- Shuts three contacts (line, neutral and earth) into the back of a moulded mains outlet.
- Datum: outlet's centre on the body's back face; x right, y up as seen from the plug's side, depth into the body; mm.
- Body's back: a 23 x 15.8 core plus about 1.3 of wall round each contact seat. Seats 4.9 x 10 are centred at (-7,2.85), (7,1.15), (0,-2.85).
- Contacts end 1.0 deep in the seats and must not back out.
- Their tails, 1 x 5, leave at (-8.8,3), (8.8,1), (1.8,-3). Further back each folds out into a tongue: the first to the left and down, the second right and up, the third right and down. The cap goes on after the contacts.
- A 2.9 mm screw enters the body at (0,5).
- A moulding stub at (-3,6.5), 1.4 across, stands less than 0.8 high.
- Plugging pushes the three back with up to 50 N together.
- 230 V; 160,000 a year.

Touching live metal calls for a flame-retardant insulator, and PA6-GF30 V0 is also stiff enough for the push. The plate is 2 mm thick and follows the outline of the body's back.

Three plugs, 1 mm high, enter the seats with 0.15 mm of play. They reach the contacts' ends, so a plug's push goes straight into the cap, and they locate it sideways. One screw through a 3.2 mm hole is then enough.

The tongues stick out beside the tails, so closed holes could not pass over them. Each notch therefore clears its tail by 0.2 mm and runs out to the cap's edge on the tongue's side.

A well 0.8 mm deep, also open to the edge, makes room for the moulding stub, which would otherwise hold the cap off its face. Everything draws along one axis, so a two-plate mould makes it.

The model, in FreeCAD:

```python
"""Outlet cap."""

import FreeCAD as App
import Part
from FreeCAD import Vector

PLAY = 0.2
CORE = (23, 15.8, 5)
POLES = {"line": (-7, 2), "neutral": (7, 2), "earth": (0, -2)}
CORE_BACK = -27
CAP_T = 2
SEAT_WALL = 1.5
CAP_SCREW_AT = (0, 5)
CAP_SCREW = (2.9, 9.5)
GATE_AT, GATE_WELL = (-3, 6.5), (2.2, 0.8)  # the body's gate, and the width and depth of the cap's well for its vestige
STRIP = 1
CHANNEL_W, CHANNEL_OPEN, CHANNEL_WEB = 4.6, 4, 5.7  # its width, and its open side and its web from the pin's axis
CHANNEL_BACK = -26
CHEEK = (CHANNEL_W - STRIP) / 2  # middle of a channel's side
TAIL_Y = 1
TAIL_W = 5
LIVE_SIDE, EARTH_SIDE = -1, 1  # the edge of the tail from which its tongue is folded
CONTACTS = {
    pole: App.Placement(Vector(*POLES[pole], 0), App.Rotation(Vector(0, 0, 1), turn))
    for pole, turn in (("line", 0), ("neutral", 180), ("earth", 180))
}
SIDES = {"line": LIVE_SIDE, "neutral": LIVE_SIDE, "earth": EARTH_SIDE}


def grown(size, by):
    return size[0] + 2 * by, size[1] + 2 * by


def block_at(x, y, width, height, bottom, top):
    """A box centred on x, y."""
    return Part.makeBox(width, height, top - bottom, Vector(x - width / 2, y - height / 2, bottom))


def upright_edges(shape):
    return [e for e in shape.Edges if abs(e.tangentAt(e.FirstParameter).z) > 0.99]


def keyed_block(width, height, key, depth):
    """The C13 outline, with its two chamfers on the earth's side, extruded."""
    block = block_at(0, 0, width, height, min(depth, 0), max(depth, 0))
    block = block.makeChamfer(key, [e for e in upright_edges(block) if e.CenterOfMass.y < 0])
    block = block.makeFillet(3, [e for e in upright_edges(block) if e.CenterOfMass.y > 0])
    return block.makeFillet(1.5, [e for e in upright_edges(block) if e.CenterOfMass.y < 0])


def channel_blocks(margin, depth):
    width, height = grown((CHANNEL_W, CHANNEL_WEB + CHANNEL_OPEN), margin)
    block = block_at(0, (CHANNEL_WEB - CHANNEL_OPEN) / 2, width, height, min(depth, 0), max(depth, 0))
    block = block.makeFillet(margin + 0.2, upright_edges(block))
    return [block.transformed(place.toMatrix()) for place in CONTACTS.values()]


cap = keyed_block(*CORE, -CAP_T).fuse(channel_blocks(SEAT_WALL, -CAP_T)).removeSplitter()
cap = cap.cut(Part.makeCylinder((CAP_SCREW[0] + 0.3) / 2, CAP_T, Vector(*CAP_SCREW_AT, -CAP_T)))

# a well, open to the edge, for the vestige of the body's gate
x, y = GATE_AT
r = GATE_WELL[0] / 2
far = y + GATE_WELL[0]
z = -GATE_WELL[1]
outline = Part.Wire([
    Part.Arc(Vector(x - r, y, z), Vector(x, y - r, z), Vector(x + r, y, z)).toShape(),
    Part.LineSegment(Vector(x + r, y, z), Vector(x + r, far, z)).toShape(),
    Part.Arc(Vector(x + r, far, z), Vector(x, far + r, z), Vector(x - r, far, z)).toShape(),
    Part.LineSegment(Vector(x - r, far, z), Vector(x - r, y, z)).toShape(),
])
cap = cap.cut(Part.Face(outline).extrude(Vector(0, 0, GATE_WELL[1])))

# plugs that enter the seats and back the channels
cap = cap.fuse(channel_blocks(0, CHANNEL_BACK - CORE_BACK)).removeSplitter()

for pole, side in SIDES.items():  # notches, open to the edge, pass each tail and its tongue
    notch = block_at(-CHEEK, TAIL_Y, *grown((STRIP, TAIL_W), PLAY), -CAP_T, CAP_T)
    opening = block_at(
        -CHEEK + (STRIP - CORE[1]) / 2 + PLAY,
        TAIL_Y + side * ((TAIL_W + CORE[1]) / 2 - PLAY),
        CORE[1],
        CORE[1],
        -CAP_T,
        CAP_T,
    )
    notch = notch.fuse(opening).removeSplitter()
    cap = cap.cut(notch.transformed(CONTACTS[pole].toMatrix()))

result = cap.removeSplitter()
Part.show(result)
```
